Design the lid of an electronics pocket in the side of a robot's cast frame. All positions are (forward, up) in mm from the middle of the measuring board. The pocket's edge is a belt round circles at (-67, -33), (77, -33) and (-71, 142), each of 20 mm radius, and (225, 57) of 18 mm, with a hollow arc of 205 mm radius about (125, 302). A flat land 19 mm wide surrounds it, with M6 threads at (-89, -55), (89, -62), (253, 52), (105, 110), (-89, 167) and (-100, 57). The lid carries the board on M3 spacers at (±65, ±40), a 120 g battery on M3 screws at (-78, 87) and (-12, 87), and an M40 cable gland at (140, 47). Dust and oil mist must stay out. The yearly need is 400.

Everything electrical hangs on the lid, so a fitter takes out board, battery and gland together and works on them at a bench. The lid therefore needs holes and a flat face, and no bends.

It is S235 sheet, 3.04 mm thick, cut by laser. The outline follows the pocket 18 mm outside its edge. It covers nearly the whole land, which gives the sealant a broad joint, and stops 1 mm short of the land's rim. The hollow arc follows too, with a radius of 187 mm.

The holes are 6.6 mm for the six M6 screws, 3.4 mm for the six M3 screws and 40.5 mm for the gland. The board and battery are light; the sheet has to stay flat between screws up to about 200 mm apart, and to bear the gland's nut.

The outline is bevelled 0.4 mm on both faces for the hands that lift it off, and the lid is powder-coated.

The part in build123d (millimetres):

```python
"""Board cover.

x runs forward from the robot's upright axis 1 and y up from its foot, so the middle of the measuring board is at MEASURING_AT.
z = 0 is the lid's outer face, and z points into the pocket.
"""

import math
from build123d import *

def grid(u, v, centre=(0, 0)):
    return [(centre[0] + a * u / 2, centre[1] + b * v / 2) for a, b in ((1, 1), (-1, 1), (-1, -1), (1, -1))]


SHOULDER = (320, 780)  # axis 2: ahead of axis 1, above the foot
EDGE_BREAK = 0.4  # on the cut edges that a hand meets
CLEAR = {3: 3.4, 4: 4.5, 5: 5.5, 6: 6.6, 8: 9, 10: 11, 12: 13.5, 16: 17.5, 24: 28}
COVER_SHEET = 3.04
CHEEK_R = 205
BOARD_POCKET = [(128, 445, 20), (272, 445, 20), (420, 535, 18), (*SHOULDER, -CHEEK_R), (124, 620, 20)]
BOARD_COVER_SCREWS = [(106, 423), (284, 416), (448, 530), (300, 588), (106, 645), (95, 535)]
BOARD_GLAND = (335, 525)
MEASURING_BOARD, MEASURING_AT, BATTERY_AT = (140, 90), (195, 478), (150, 565)
MEASURING_HOLES = grid(MEASURING_BOARD[0] - 10, MEASURING_BOARD[1] - 10)


def across(axis, level):
    return {"X": Plane.YZ.offset(level), "Y": Plane.XZ.offset(-level), "Z": Plane.XY.offset(level)}[axis[-1]]


def sign(side):
    return -1 if side[0] == "-" else 1


def way(side):
    return Vector(*(sign(side) * (side[-1] == axis) for axis in "XYZ"))


def grown(outline, by):
    return [(u, v, r + by) for u, v, r in outline]


def belt(outline):
    if len(outline) == 1:
        return Wire.make_circle(outline[0][2], Plane(outline[0][:2]))
    runs = []
    for (u0, v0, r0), (u1, v1, r1) in zip(outline, outline[1:] + outline[:1]):
        a, b = Vector(u0, v0), Vector(u1, v1)
        along, lean = (b - a).normalized(), (r0 - r1) / (b - a).length
        out = along * lean + Vector(along.Y, -along.X) * math.sqrt(1 - lean ** 2)
        runs.append((a + out * r0, b + out * r1))
    return Wire([edge for (a, b), (c, _) in zip(runs, runs[1:] + runs[:1]) for edge in (Edge.make_line(a, b), Edge.make_tangent_arc(b, b - a, c))])


def rims(piece, axis, *levels):
    """The outer edges of a piece's faces at these levels."""
    return [edge for face in piece.faces().filter_by(across(axis, 0)) for level in levels if abs(face.center().dot(way(axis[-1])) - level) < 1e-3 for edge in face.outer_wire().edges()]


def plate(outline, thickness, *holes):
    """holes: (diameter, points)."""
    with BuildPart() as flat:
        with BuildSketch():
            add(Face(belt(outline)))
            for d, points in holes:
                with Locations(*points):
                    Circle(d / 2, mode=Mode.SUBTRACT)
        extrude(amount=thickness)
    return flat.part


def dressed(blank, thickness):
    """A panel that is too large to tumble: its outline is bevelled on both faces."""
    with BuildPart() as panel:
        add(blank)
        chamfer(rims(panel, "Z", 0, thickness), EDGE_BREAK)
    return panel.part


def shifted(points, by):
    return [(u + by[0], v + by[1]) for u, v in points]


BATTERY_SCREWS = grid(66, 0, BATTERY_AT)[:2]

holes = (CLEAR[6], BOARD_COVER_SCREWS), (CLEAR[3], shifted(MEASURING_HOLES, MEASURING_AT) + BATTERY_SCREWS), (40.5, [BOARD_GLAND])

result = dressed(plate(grown(BOARD_POCKET, 18), COVER_SHEET, *holes), COVER_SHEET)
```
